Two lengths of monorail rail meet end to end, and a laden wheel of 5.6 kN rolls over the joint. Design the piece that keeps the ends in line.

- Rail web: 10 mm thick, flat over a height of 132 mm.
- Each rail end has four 11 mm holes in its web: 91 and 159 mm from the joint, 40 mm above and below the web's middle.
- Conductor bars cover one side of the web, with only 7 mm of room behind them.
- The other side is free for 25 mm, as far as a 12 mm stop pin that stands upright 185 mm from the joint, its middle 14 mm off the web.
- The joint is made on site, from the conductor side, before the bars are closed over it.
- Indoor air. 120 pieces a year.

With 7 mm behind the conductor bars there is room for an M10 hexagon head, 6.4 mm high, but not for a nut. So the heads go on that side and the plate, on the free side, carries the threads. The fitter needs no second spanner.

The screws can't line up the ends. M10 screws in 11 mm holes let each end shift 0.5 mm up or down, which can leave a step of 1 mm under the wheel. So four spring pins ISO 8752 10 x 20 do it, two to each rail end, at the middle of the web's height, 20 and 159 mm from the joint. With the screws still loose, the fitter brings the holes in line with a taper drift and drives the pins in from the conductor side, flush with the web. Then he or she tightens the screws and checks the running faces with a straightedge.

The rail's designer is asked for two 10 mm holes in each end, 19.7 and 158.7 mm from the sawn end, drilled in a jig that rests on the running face and holds their height within 0.05 mm. The missing 0.3 mm leave a gap of 0.6 mm in the joint, so that the ends don't butt before the pins are in. With the plate's holes equally true, a pin can sit 0.1 mm off. If the two pins of an end err opposite ways, that end lies 0.1 + 0.2 x 20 / 139 = 0.13 mm off at the joint, and the step is 0.26 mm at most.

The plate is 12 mm S355. An M10 x 20 screw passes the 10 mm web and finds 10 mm of thread, one diameter. A height of 120 stays on the flat of the web; a length of 350 leaves 16 mm from the outer hole centres to the ends, and 4 mm from there to the stop pin.

If the joint passes on the whole 5.6 kN, the moment at the inner screw holes is 5.6 x 91 = 510 Nm. The 12 x 120 section, less its two holes, sees 23 MPa, so thread length sets the thickness and strength doesn't.

Laser cutting gives outline and the eight screw holes in one go. The four pin holes are drilled in the same clamping as the tapping, within 0.05 mm, followed by zinc plating.

The part in FreeCAD (millimetres):

```python
"""Splice plate."""

import FreeCAD as App
import Part
from FreeCAD import Vector


def corners(x, y):
    return [(i * x, j * y) for i, j in ((-1, -1), (1, -1), (1, 1), (-1, 1))]


HANGER_BOLTS = corners(34, 40)
SPLICE_W, SPLICE_H, SPLICE_T, SPLICE_R = 350, 120, 12, 5
SPLICE_APART = 125
SPLICE_BOLTS = [(s * SPLICE_APART + y, z) for s in (-1, 1) for y, z in HANGER_BOLTS]
SPLICE_PINS, SPLICE_PIN_D = [(s * y, 0) for s in (-1, 1) for y in (20, 159)], 10  # spring pins line up the rail ends


def rounded_plate(w, h, t, r):
    box = Part.makeBox(w, h, t, Vector(-w / 2, -h / 2, 0))
    upright = [e for e in box.Edges if e.BoundBox.ZLength > t / 2]
    return box.makeFillet(r, upright)


def holes(spots, d):
    """Cutters for holes right through the plate."""
    return [Part.makeCylinder(d / 2, SPLICE_T + 2, Vector(x, y, -1)) for x, y in spots]


plate = rounded_plate(SPLICE_W, SPLICE_H, SPLICE_T, SPLICE_R)
plate = plate.cut(holes(SPLICE_BOLTS, 10) + holes(SPLICE_PINS, SPLICE_PIN_D))

result = plate
Part.show(result)
```
